A vehicle's controller board and inertial unit need a light, open-topped enclosure on an equipment tray inside the hull, 60 a year. Some dust, damp and a lot of shaking reach it.

Positions are from the middle of its base, seen from above, with y rearwards. It stands on four M6 rubber mounts at x = ±115, y = ±75. The board is 190 x 80 mm, centred at (-33, -50), on 25 mm standoffs pressed flush into the base. Their M3 screws are at (57, -15), (-33, -15), (-123, -15), (57, -85), (17, -74), (-83, -74) and (-123, -85). The inertial unit, 44 mm square and 20 mm high, is held by M5 screws at (100, 9) and (100, -49).

The board's plug socket meets the underside of a flat lid 46 mm above the base's underside. The lid carries a 0.55 kg computer and takes M5 screws from above. The tray leaves 290 mm across and 240 mm along.

Sixty a year does not pay for a mould or a casting, so the box is laser cut and folded from 2 mm 5052-H32. That alloy bends well, resists damp and holds pressed-in nuts.

The base is 274 x 194 mm and the walls reach the 46 mm that the plug socket sets. The front and rear walls end in 20 mm flanges turned outward. These take six captive M5 nuts at x = 0 and ±110, y = ±108, so the lid's screws need no room inside. Overall the box is 234 mm along.

The base has seven 4.2 mm holes for standoffs, two 6.4 mm holes for the inertial unit's nuts and four 6.6 mm holes for the mounts. Board and sensor thus share one sprung base.

The corners are left unwelded, with narrow slits and a small opening where the bends meet. The box keeps drips and dirt off but is not sealed.

The model, in CadQuery:

```python
"""Control box."""

import math
import cadquery as cq


def sin(a):
    return math.sin(math.radians(a))


def cos(a):
    return math.cos(math.radians(a))


def corners_of(dx, dy, x=0, y=0):
    return [(x + i * dx / 2, y + j * dy / 2) for i in (-1, 1) for j in (-1, 1)]


SIDES = (1, -1)
SKIN = 2
EAR = 7
CONTROL = (274, 194, 46)
CONTROL_MOUNTS, CONTROL_LID_SCREWS = corners_of(230, 150), [(x, s * 108) for s in SIDES for x in (-110, 0, 110)]
BOARD_AT = (-33, -50)
BOARD_HOLES = corners_of(180, 70) + [(0, 35), (-50, -24), (50, -24)]
INERTIAL_AT, INERTIAL = (100, -20), (44, 44, 20)
CLEAR = {3: 3.4, 5: 5.5, 6: 6.6, 8: 9, 10: 11, 12: 12.2}
CLINCH_HOLE = {3: 4.2, 5: 6.4, 6: 8.7}


def ears_of(size, at=(0, 0), turn=0):
    return [(at[0] + s * (size[0] / 2 + EAR) * cos(turn), at[1] + s * (size[0] / 2 + EAR) * sin(turn)) for s in SIDES]


def moved_by(spots, x, y):
    return [(a + x, b + y) for a, b in spots]


def open_box(w, d, h, width, t):
    """A folded top at z = 0 with four walls; the front and rear walls end in brims turned outward."""
    x, y, g = w / 2, d / 2, t + 0.3
    inner, outer = t, 2 * t  # bend radii

    # top, front and rear walls, brims
    front_rear = (
        cq.Workplane("YZ")
        .moveTo(0, 0)
        .lineTo(y - outer, 0)
        .tangentArcPoint((outer, -outer))
        .lineTo(y, -h + t + inner)
        .tangentArcPoint((inner, -inner))
        .lineTo(y + width, -h + t)
        .lineTo(y + width, -h)
        .lineTo(y + inner, -h)
        .tangentArcPoint((-outer, outer))
        .lineTo(y - t, -outer)
        .tangentArcPoint((-inner, inner))
        .lineTo(0, -t)
        .close()
        .extrude(x - g, both=True)
        .mirror("XZ", union=True)
        .cut(cq.Workplane("XY").pushPoints([(-x, 0), (x, 0)]).rect(2 * outer, d + 2).extrude(-outer))
    )

    # top, left and right walls
    left_right = (
        cq.Workplane("XZ")
        .moveTo(0, 0)
        .lineTo(x - outer, 0)
        .tangentArcPoint((outer, -outer))
        .lineTo(x, -h)
        .lineTo(x - t, -h)
        .lineTo(x - t, -outer)
        .tangentArcPoint((-inner, inner))
        .lineTo(0, -t)
        .close()
        .extrude(y - g, both=True)
        .mirror("YZ", union=True)
        .cut(cq.Workplane("XY").pushPoints([(0, -y), (0, y)]).rect(w + 2, 2 * outer).extrude(-outer))
    )
    return front_rear.union(left_right)


BOARD_POSTS = moved_by(BOARD_HOLES, *BOARD_AT)
CONTROL_NUTS = ears_of(INERTIAL, INERTIAL_AT, 90)


def make_control_box():
    """Drawn bottom up, as it is folded."""
    part = open_box(*CONTROL, 20, SKIN)
    for d, spots in ((CLEAR[6], CONTROL_MOUNTS), (CLINCH_HOLE[3], BOARD_POSTS), (CLINCH_HOLE[5], CONTROL_NUTS + CONTROL_LID_SCREWS)):
        part = part.copyWorkplane(cq.Workplane("XY")).pushPoints([(x, -y) for x, y in spots]).hole(d)
    return part


result = make_control_box()
```
